Debris from handles and hoist parts must not reach the top wafer in an open carrier. This part shields it.

Datum is the carrier's centre, y rearward, heights from its floor, in mm. The side walls are 387 deep and have facing grooves from height 166.7 to 169.2, their floors 385 apart. The lower lips are 381.4 apart. A cross member above, underside at 169.8, offers M3 threads at x = ±101, y = -49 and 7; 0.8 washers go between. A latch below can rise to 166.7.

The top frame is 380 over its flats with a 350 bore, centred at y = 1.9, and carries a 300 mm wafer. Leave the front right corner open from above, beyond x = 140 and ahead of y = -115.

It carries no working load. It is washed at 60 °C and wiped with isopropanol. Make 1,200 a year.

With no load to carry, a flat sheet is enough: 2 mm 6061-T6, laser cut, deburred and anodised. No bends or tooling are needed.

At 384 mm wide it leaves 0.5 mm to each groove floor and still lies about 1.3 mm over each lower lip. Its 2 mm thickness fits the 2.5 mm grooves with room for the coating. Full wall depth, 387 mm, covers the frame's flats front and back.

The open corner starts at x = 137 and y = -103, with a 10 mm inside radius. Its nearest point is 176.6 mm from the frame's centre, so it uncovers only steel ring, not tape or wafer. Four 3.4 mm holes take the M3 screws.

The corner beside the cut-out is unsupported at its front, and an estimated 100 N there would bend it for good. I accept that for a dust sheet.

The model, in FreeCAD:

```python
"""Cover; x and y count from the carrier's centre, z from the sheet's underside, which lies at height 167."""

import math

import FreeCAD as App
import Part
from FreeCAD import Vector

DEPTH = 387
FRONT, BACK = -DEPTH / 2, DEPTH / 2
SIDES = (-1, 1)
M3 = 3
CLEAR = {M3: 3.4}
BRIDGE_Y = -21
PAD_X = 101
PAD_Y = 28
PADS = [(a * PAD_X, b * PAD_Y) for a in SIDES for b in SIDES]
COVER_W, COVER_T = 384, 2
CUT_X, CUT_Y, CUT_R, CUT_CORNER = 137, -103, 10, 20
COVER_OUTLINE = [(-COVER_W / 2, FRONT, 1), (CUT_X - CUT_CORNER, FRONT, 1), (CUT_X, FRONT + CUT_CORNER, 1),
                 (CUT_X, CUT_Y, CUT_R), (COVER_W / 2, CUT_Y, 1), (COVER_W / 2, BACK, 1), (-COVER_W / 2, BACK, 1)]


def outline(corners):
    """A polygon with rounded corners."""
    points = [Vector(x, y, 0) for x, y, r in corners]
    arcs = []
    for i, (x, y, r) in enumerate(corners):
        p = points[i]
        u = (points[i - 1] - p).normalize()
        v = (points[(i + 1) % len(points)] - p).normalize()
        half = u.getAngle(v) / 2
        setback = r / math.tan(half)
        middle = p + (u + v).normalize() * (r / math.sin(half) - r)
        arcs.append((p + u * setback, middle, p + v * setback))
    edges = []
    for i, (start, middle, end) in enumerate(arcs):
        edges.append(Part.Arc(start, middle, end).toShape())
        edges.append(Part.LineSegment(end, arcs[(i + 1) % len(arcs)][0]).toShape())
    return Part.Face(Part.Wire(edges))


cover = outline(COVER_OUTLINE).extrude(Vector(0, 0, COVER_T))
for x, y in PADS:
    cover = cover.cut(Part.makeCylinder(CLEAR[M3] / 2, COVER_T, Vector(x, BRIDGE_Y + y, 0)))

result = cover
Part.show(result)
```
